The centre screw of a model-tank sprocket needs a cover that looks like a bolted hub. Repairers take it off with a 3 mm screwdriver and put it back by thumb, many times.

Datum: the sprocket's flat seat, z = 0, 22 mm across; outward is +z.
- Socket below: 10.4 mm bore, narrowing by 0.6° a side.
- Two windows in its wall on ±y, 3.8 mm wide, with upper edges at z = −6.9.
- Two slots on ±x, 1.8 mm wide, 3.4 mm deep, out to 6.1 mm radius.
- Ten spokes rise outward from the seat's edge, every 36° from +x; the screwdriver comes in between two of them.
- Inside: a 9 mm washer with its top at z = −8.7, and a 5.5 mm screw head up to z = −5.7.
- The track's edge lies at z = +5.5; stay below it.
- It must stay on while the sprocket turns either way, and go in only where it can latch.
- 6,000 a year, indoors.

Repeated removal by hand calls for a snap fit, with no loose screw to lose. Two arms, 3 mm wide and 0.95 mm thick, reach to z = −8.5, just above the washer. Slits free them right up to the rim, which makes them longer and softer. Each carries a 0.4 mm barb whose back slopes, so a pull releases it instead of shearing it off.

Two ribs, 1.6 mm wide, fit the slots and keep the arms in line with the windows. They taper to find their way in. A notch under the rim at each arm, 3.5 × 1 mm, takes the screwdriver.

The 20 mm dome has a 1.4 mm wall and carries five bolt heads, two studs and a centre boss. The boss tops out at 4.2 mm, inside the track's edge. ABS moulds this detail and bends enough for the arms; two slides in the mould form the backs of the barbs.

CAD program (CadQuery, mm):

```python
"""Hub cap. A dome with five bolt heads, two studs and a centre boss. Two barbed arms snap into the sprocket; their sloped backs let it be prised off."""

from math import radians, sqrt, tan
import cadquery as cq

PLAY = 0.2
LEAD_IN = 0.4
DRAFT_ANGLE, LEAN = 0.6, 0.1  # LEAN: the draft of a wall up to 10 deep
DRAFT = tan(radians(DRAFT_ANGLE))
SOCKET_D = 10.4
CAP_D, CAP_TOP_D, CAP_EDGE_H, CAP_H, CAP_LAND, CAP_WALL = 20, 17.5, 2.2, 3, 1.5, 1.4
CAP_SPIGOT_L, ARM_L, ARM_W, ARM_T, ARM_SLIT, BARB, BARB_AT, BARB_ANGLE = 3, 8.5, 3, 0.95, 1.3, 0.4, 7.3, 55
CAP_KEY_W, CAP_KEY_R = 1.6, 6  # two ribs and their slots let the cap home only where its barbs meet the windows
PRISE_W, PRISE_H = 3.5, 1  # a notch under the rim at each arm, between two spokes
CAP_BOLTS, CAP_BOLT_CIRCLE, CAP_BOLT_D, CAP_BOLT_H, CAP_BOSS_D = 5, 12.6, 3.4, 1.2, 3
CAP_STUD_D, CAP_STUD_AT, CAP_STUD_STEP = 1.2, 5.8, 2


def prise_notches():
    """Through the cap's rim, for a 3 mm screwdriver."""
    return (
        cq.Workplane("XY")
        .pushPoints([(0, CAP_D / 2), (0, -CAP_D / 2)])
        .rect(PRISE_W, 2 * (CAP_WALL + PRISE_H))
        .extrude(PRISE_H, taper=5)
    )


spigot, top, rim, ceiling = (SOCKET_D - PLAY) / 2, CAP_TOP_D / 2, CAP_D / 2, CAP_EDGE_H - CAP_WALL
barb, arm, throat = spigot + BARB, ARM_W / 2, spigot - BARB_AT * DRAFT
rise = CAP_H - CAP_EDGE_H
dome_r = (top**2 + rise**2) / (2 * rise)
under = [
    (top, CAP_EDGE_H), (rim, CAP_LAND), (rim, 0), (rim - CAP_WALL, 0), (top - CAP_WALL / 2, ceiling),
    (barb + 2 * LEAN, ceiling + LEAD_IN), (barb + LEAN, 0), (spigot, 0),
    (throat, (barb - throat) / tan(radians(BARB_ANGLE)) - BARB_AT), (barb, -BARB_AT),
    (spigot - BARB / 2, -ARM_L), (spigot - ARM_T, -ARM_L), (spigot - ARM_T - LEAN, CAP_H - CAP_WALL),
    (0, CAP_H - CAP_WALL), (0, CAP_H),
]
cap = (
    cq.Workplane("XZ")
    .polyline(under)
    .threePointArc((top / 2, CAP_H - dome_r + sqrt(dome_r**2 - (top / 2) ** 2)), (top, CAP_EDGE_H))
    .close()
    .revolve(360, (0, 0, 0), (0, 1, 0))
)

# frees the arms, and leaves a short pilot between them
slit = (
    cq.Workplane("XZ")
    .polyline([
        (arm - LEAN, -ARM_L), (rim, -ARM_L), (rim, -CAP_SPIGOT_L),
        (arm + ARM_SLIT + LEAN, -CAP_SPIGOT_L), (arm + ARM_SLIT, 0), (arm, 0),
    ])
    .close()
    .extrude(rim, both=True)
)
cap = cap.cut(slit).cut(slit.mirror("YZ"))

# the key ribs, which taper to find their slots
ribs = (
    cq.Workplane("YX", origin=(0, 0, CAP_LAND))
    .pushPoints([(0, way * (CAP_KEY_R - CAP_WALL / 2)) for way in (-1, 1)])
    .rect(CAP_KEY_W, CAP_WALL)
    .extrude(CAP_LAND + CAP_SPIGOT_L, taper=1)
)
cap = cap.union(ribs).cut(prise_notches())

bolt = (
    cq.Workplane("XY", origin=(-CAP_BOLT_CIRCLE / 2, 0, CAP_EDGE_H))
    .transformed(rotate=(0, 0, 30))
    .polygon(6, CAP_BOLT_D)
    .extrude(CAP_BOLT_H)
)
for i in range(CAP_BOLTS):
    cap = cap.union(bolt.rotate((0, 0, 0), (0, 0, 1), i * 360 / CAP_BOLTS))

studs = (
    cq.Workplane("XY", origin=(0, 0, CAP_EDGE_H))
    .pushPoints([(CAP_STUD_AT, way * CAP_STUD_STEP / 2) for way in (-1, 1)])
    .circle(CAP_STUD_D / 2)
    .extrude(CAP_BOLT_H)
)
boss = (
    cq.Workplane("XY", origin=(0, 0, CAP_EDGE_H))
    .circle(CAP_BOSS_D / 2)
    .extrude(CAP_H - CAP_EDGE_H + CAP_BOLT_H)
)
cap = cap.union(studs).union(boss).faces(">Z").edges().chamfer(LEAD_IN)

result = cap
```
